- A removable panel that closes the battery opening in the sloping end of an outdoor robot. It also carries sensors.
- Datum: u across from the centre line, v up the slope from the body's lower edge, in mm.
- Opening in the body: 331 wide, 296 high along the slope, corners about R46, centred on (0, 162.5).
- Behind it, 18 M4 standoffs end in one plane, 4 below the body's face: (0, 302), (0, 31), (±117, 302), (±157, 264), (±157, 169), (±157, 75), (±146, 35), (±116, 31), (±107, 23), (±36, 23). A foam seal round the opening stands 2 proud of them.
- Two ultrasonic sensors at (±103, 226), with 36 mm bodies and 43 mm flanges, mount from outside.
- A range sensor behind the panel looks out through 38 × 18 at (0, 95).
- IP55; 200 a year.

The panel has to stay flat, because the standoffs set how far the foam is squeezed. A flat plate drawn down on 18 points does that without folds or ribs. I take 3 mm 5052-H32. It weighs about 0.73 kg, so one hand can hold it while the screws go in, and its outer face lies 1 mm below the body's.

The outline is 328 × 293 mm with 45 mm corners. That leaves a seam of about 1.5 mm to the opening, enough for the scatter of a plastic body.

All the openings are cut with the outline, by laser: eighteen 4.5 mm holes for the M4 screws, two 36.3 mm holes that the sensors' flanges cover by more than 3 mm all round, and a 38 × 18 mm window with 2 mm corners. The hole pattern is the same left and right of the centre line.

CAD program (OpenSCAD, mm):

```openscad
// Front hatch.

$fn = 96;

HATCH_W = 328;
HATCH_H = 293;
HATCH_R = 45;
HATCH_MID = 162.5;
HATCH_T = 3;
HATCH_SCREWS = concat(
    [[0, 302], [0, 31]],
    [for (s = [-1, 1], p = [[117, 302], [157, 264], [157, 169], [157, 75],
                            [146, 35], [116, 31], [107, 23], [36, 23]])
        [s * p[0], p[1]]]
);
DISC_HOLE = 36.3;
DISCS = [[-103, 226], [103, 226]];
RECESS_W = 38;
RECESS_H = 18;
RECESS_R = 2;
FRONT_RECESSES = [[0, 95]];
CLEAR_M4 = 4.5;

// A rectangular face with round corners about the origin.
module oblong(width, height, r) {
    offset(r = r)
        square([width - 2 * r, height - 2 * r], center = true);
}

// Round holes at a pattern of points.
module bore(points, d) {
    for (p = points)
        translate(p) circle(d = d);
}

module recess_openings(recesses) {
    for (p = recesses)
        translate(p) oblong(RECESS_W, RECESS_H, RECESS_R);
}

module hatch(recesses) {
    difference() {
        translate([0, HATCH_MID]) oblong(HATCH_W, HATCH_H, HATCH_R);
        bore(HATCH_SCREWS, CLEAR_M4);
        recess_openings(recesses);
    }
}

linear_extrude(height = HATCH_T)
    difference() {
        hatch(FRONT_RECESSES);
        bore(DISCS, DISC_HOLE);
    }
```
